An exhaust condenser stands on a culture vessel's lid, 53 mm from a central stirrer housing's axis. Its two side hose stubs reach 36 mm out and can't swing past that housing, which has a 21 mm radius. Hence the condenser can't be screwed in; it needs a holder that lets it be plugged in and fixed at any angle.

From the lid's top face: the lid is 10 mm thick and tapped M18 x 1.5, with a recess 22 mm across and 1.2 deep for an O-ring of 1.5 mm cord. The condenser's foot is 17.9 mm across from 2.8 to 8 mm, with an O-ring 18.5 mm outside centred at 5, and 18.9 mm from 8 to 16, with a groove for a screw tip centred at 11.5. Its shoulder rests at 16.

Three hoses may each pull 10 N sideways, at 36, 113 and 158 mm. Gas is at 0.5 bar; steam at 121 °C. 300 a year.

The holder screws in alone, and the condenser then drops in at the right angle. It is turned from 316L and polished.

An M18 x 1.5 spigot with a thread relief goes into the lid, and a 27 mm collar presses the O-ring in its recess. The hose pull bends the relief, 15.9 mm outside with a 12 mm bore: 10 x (36 + 113 + 158) / 267 = 11.5 MPa.

Inside, an 18 mm bore squeezes the foot's O-ring. Between 6.5 and 8 mm it widens to 19 mm through a taper. The ring is 18.5 mm outside, so it passes the screw hole without touching its edge and is compressed only by the taper.

An M4 thread at 11.5 mm takes a set screw into the foot's groove, which holds the condenser against the 13 N of gas thrust. The wall there is 4 mm, over five turns of thread. Flats 24 mm across start above the collar, at right angles to the screw.

The part in build123d (millimetres):

```python
"""Condenser holder. Screws into the port; the condenser, whose stubs can't swing past the stirrer, plugs into it."""

from build123d import *

PLATE_T = 10
SOCKET_H, SOCKET_SCREW_Z = 16, 11.5         # the condenser's holder
SOCKET_FLATS = (24, 5, SOCKET_H)
CUT = Mode.SUBTRACT
WEST = (-1, 0, 0)


def block(xs, ys, zs, mode=Mode.ADD):
    with Locations(tuple(sum(span) / 2 for span in (xs, ys, zs))):
        Box(*[abs(b - a) for a, b in (xs, ys, zs)], mode=mode)


def turned(*profile, mode=Mode.ADD):
    """Revolves (diameter, z) corners, closed along the axis."""
    with BuildSketch(Plane.XZ, mode=Mode.PRIVATE) as half:
        Polygon((0, profile[0][1]), *[(d / 2, z) for d, z in profile], (0, profile[-1][1]), align=None)
    revolve(half.sketch, Axis.Z, mode=mode)


def spanner_flats(across, z0, z1):
    for s in (-1, 1):
        block((-across, across), (s * across / 2, s * across), (z0, z1), CUT)


def hole(at, along, d, depth, **more):
    """A drilled hole; more: tap, tap_depth, ream or countersink."""
    return dict(at=at, along=along, d=d, depth=depth, **more)


def drilled(holes):
    base = (Align.CENTER, Align.CENTER, Align.MIN)
    for h in holes:
        with Locations(Plane(h["at"], z_dir=h["along"])):
            Cylinder(h.get("ream", h["d"]) / 2, h["depth"], align=base, mode=CUT)
            if "tap" in h:
                Cylinder(h["tap"] / 2, h["tap_depth"], align=base, mode=CUT)
            if "countersink" in h:
                Cone(h["countersink"] / 2, 0, h["countersink"] / 2, align=base, mode=CUT)


def spigot(d=18, pitch=1.5):
    """The corners of a port thread with its chamfer and relief."""
    root = round(d - 1.4 * pitch, 1)
    return [(root, -PLATE_T), (d, 1 - PLATE_T), (d, -3), (root, -3), (root, 0)]


SOCKET_HOLES = [hole((13.5, 0, SOCKET_SCREW_Z), WEST, 3.3, 9, tap=4, tap_depth=7)]

with BuildPart() as holder:
    turned(*spigot(), (27, 0), (27, 5), (25, 5), (25, 6.5), (27, 6.5), (27, SOCKET_H - 0.5), (26, SOCKET_H))
    turned((12, -PLATE_T), (12, 2), (18, 2), (18, 6.5), (19, 8), (19, SOCKET_H), mode=CUT)  # the O-ring passes the screw hole untouched
    spanner_flats(*SOCKET_FLATS)
    drilled(SOCKET_HOLES)

result = holder.part
```
